To make a robot smile, a micro servo pulls each corner of its silicone mouth by a cord, and this lever lengthens the servo's arm to reach it. The arm is flat, 3 mm thick and 4.6 mm wide, with M2 threads at 8, 11.5 and 15 mm from the servo's axis; the cord is tied on 29 mm from that axis, and must move 15 mm as the servo swings 15° each way. The servo stalls at 0.21 N m, the lever can be seen behind a slot in the cheek when the skin is off, and twenty are needed a year.

The radius settles the stroke: 2 × 29 × sin 15° = 15 mm. What remains is a flat strip, so I laser-cut it from 2 mm aluminium, tumble it to take the edges off the cord's path, and anodise it black so that it disappears behind the slot.

Two M2 screws, in the arm's threads at 8 and 15 mm, keep it from twisting; one alone would be a pivot. There the strip is 6.4 mm wide, which leaves 2.1 mm beside each 2.2 mm hole.

Beyond the screws it narrows to 4.4 mm. At stall the cord pulls with 0.21 / 0.029 = 7.2 N. Where the narrow part begins, 11.7 mm from the cord, that is 84 N mm, or 84 / 6.5 = 13 MPa. Even if the skin drags the tip sideways across the 2 mm thickness, the stress stays under 40 MPa, also beside the outer screw's hole.

A 1.5 mm hole at the tip takes the cord.

The part in CadQuery (millimetres):

```python
"""Mouth lever."""

import cadquery as cq

ARM_SHORT = 8
ARM_LONG = 15
MOUTH_LEVER = 29
LEVER_T = 2


def bar(a, b, width):
    """A round-ended bar from a to b."""
    return (
        cq.Workplane("XY")
        .pushPoints([((a + b) / 2, 0)])
        .slot2D(b - a + width, width)
        .extrude(LEVER_T)
    )


length = MOUTH_LEVER

result = (
    bar(ARM_SHORT, ARM_LONG, 6.4)
    .union(bar(ARM_LONG, length, 4.4))
    .faces(">Z")
    .workplane(origin=(0, 0, 0))
    .pushPoints([(ARM_SHORT, 0), (ARM_LONG, 0)])
    .hole(2.2)
    .pushPoints([(length, 0)])
    .hole(1.5)
)
```
